Design the rim that joins a bought rubber tyre to a rover's driven hub. Datum: the tyre's middle plane on the axle; z points outboard.

- Tyre: seat 50 mm in diameter, 53 mm between flanges; the flanges may be 56 mm at most. The tyre is glued on.
- Hub: a 12 mm hexagon from z 3.5 to 11.5, with a 14 mm shoulder behind it and an M4 screw from outboard with a 9 mm washer.
- A fixed bearing nose, 25 mm across, reaches from inboard to z 2.5 and must not touch.
- The fixed motor housing behind it, 56 mm across, ends at z -29.5 and must not touch either.
- A 55 mm cover disc rests on the outer face at z 28.5. Its three springy catches pass a 44.4 mm opening and spread to 45.6 mm, 10 mm behind that face. It must come off again by hand tool.
- Load: 60 N radial when landing, 0.6 N m drive torque both ways.
- Dry floors, 5 to 35 °C.
- 80 a year.

The tyre sits between two flanges and the cover snaps behind a ridge; both are undercuts, which would need a complicated mould. At 80 a year I print the rim in PA12 powder.

The barrel has a 2 mm wall under the 50 mm seat, and 2 mm flanges at both ends keep the tyre in place. Its 46 mm bore clears the bearing nose all round, and its inboard end at z -28.5 stops 1 mm short of the motor housing. A 3 mm web at z 11.5 closes against the hub's end. Behind it a 21 mm boss holds a hexagon socket 8 mm deep, 12.3 mm across flats so that the hub slides in. Drive torque presses near one corner of each of the six flats, about 3 mm off its middle, with 600/(6 × 3) = 33 N, little for nylon. Six 2 mm ribs, 7 mm high, carry load from boss to barrel.

A ridge 0.8 mm high narrows the bore to 44.4 mm. Its sloped inboard side holds the cover's catches yet lets them ride out. A notch 0.8 mm deep in the outer flange takes a screwdriver to prise the cover off.

The model, in build123d:

```python
"""Rim."""

from build123d import *

CLEAR = {2.2: 2.5, 2.9: 3.2, 3: 3.4, 4: 4.5, 5: 5.5}
TRACK = 246
RIM_D, RIM_W, RIM_FLANGE_D, RIM_WALL = 50, 57, 56, 2
RIM_WEB, RIM_BOSS_D, RIM_SOCKET, RIM_RIBS = 3, 21, 8, 6
CATCH_L = 10
RIM_BEAD = 0.8
HEX_AF = 12  # hobby wheel hexagon
HUB_COLLAR_L = 1
BLOCK_W = 28
HOUSING_L = 79.5
FACE_T = 5
BEARING_W = 5
INNER_BEARING_Z = 8.5
MOTOR_Y = BLOCK_W / 2 + HOUSING_L - FACE_T
NOSE_L = (TRACK + BEARING_W) / 2 - MOTOR_Y  # the outer bearing lies under the tyre's middle
HUB_Y = MOTOR_Y + INNER_BEARING_Z - 0.5
HUB_COLLAR_Z = MOTOR_Y + NOSE_L - HUB_Y
HUB_L = HUB_COLLAR_Z + HUB_COLLAR_L + RIM_SOCKET
PRINT_GAP = 0.3
UP, DOWN = (Align.CENTER, Align.CENTER, Align.MIN), (Align.CENTER, Align.CENTER, Align.MAX)
Z = Vector(0, 0, 1)


def on(point, way, across=None):
    """The place at point whose Z looks along way."""
    return Location(Plane(point, x_dir=across, z_dir=way))


def pins(points, way, d, length, mode=Mode.ADD):
    with Locations(*[on(p, way) for p in points]):
        Cylinder(d / 2, length, align=UP, mode=mode)


def mouths(points, way, d, size):
    """Lead-in chamfers or countersinks of 90 degrees on holes of diameter d."""
    with Locations(*[on(p, way) for p in points]):
        Cone(d / 2 + size, d / 2, size, align=UP, mode=Mode.SUBTRACT)


def turned(profile, rounds=()):
    """A half section (radius, Z) for a revolve about Z; rounds: (corner, radius)."""
    with BuildSketch(Plane.XZ) as section:
        Polygon(*profile, align=None)
        for corner, radius in rounds:
            fillet(section.vertices().sort_by_distance((*corner, 0))[0], radius)
    return section.sketch


seat, flange, side = RIM_D / 2, RIM_FLANGE_D / 2, RIM_W / 2
web = HUB_Y + HUB_L - TRACK / 2
bore, catch = seat - RIM_WALL, side - CATCH_L
half = [(bore, side), (flange, side), (flange, side - RIM_WALL), (seat, side - RIM_WALL)]
with BuildPart() as rim:
    revolve(turned(half + [(r, -z) for r, z in half[::-1]]), Axis.Z)
    revolve(turned(((bore, catch - RIM_BEAD), (bore, catch + 3 * RIM_BEAD), (bore - RIM_BEAD, catch + RIM_BEAD), (bore - RIM_BEAD, catch))), Axis.Z)
    with Locations((flange, 0, side)):
        Box(8, 6, 0.8, align=DOWN, mode=Mode.SUBTRACT)  # a notch to prise the disc off
    pins([(0, 0, web)], Z, RIM_D - RIM_WALL, RIM_WEB)
    pins([(0, 0, web)], -Z, RIM_BOSS_D, RIM_SOCKET)
    with Locations((0, 0, web)), PolarLocations(seat / 2 + 3, RIM_RIBS):
        Box(seat - 8, RIM_WALL, RIM_SOCKET - 1, align=DOWN)
    with BuildSketch(Plane.XY.offset(web)):
        RegularPolygon((HEX_AF + PRINT_GAP) / 2, 6, major_radius=False, rotation=30)
    extrude(amount=-RIM_SOCKET, mode=Mode.SUBTRACT)
    mouths([(0, 0, web - RIM_SOCKET)], Z, HEX_AF, 1.5)
    Hole(CLEAR[4] / 2)

result = rim.part
```
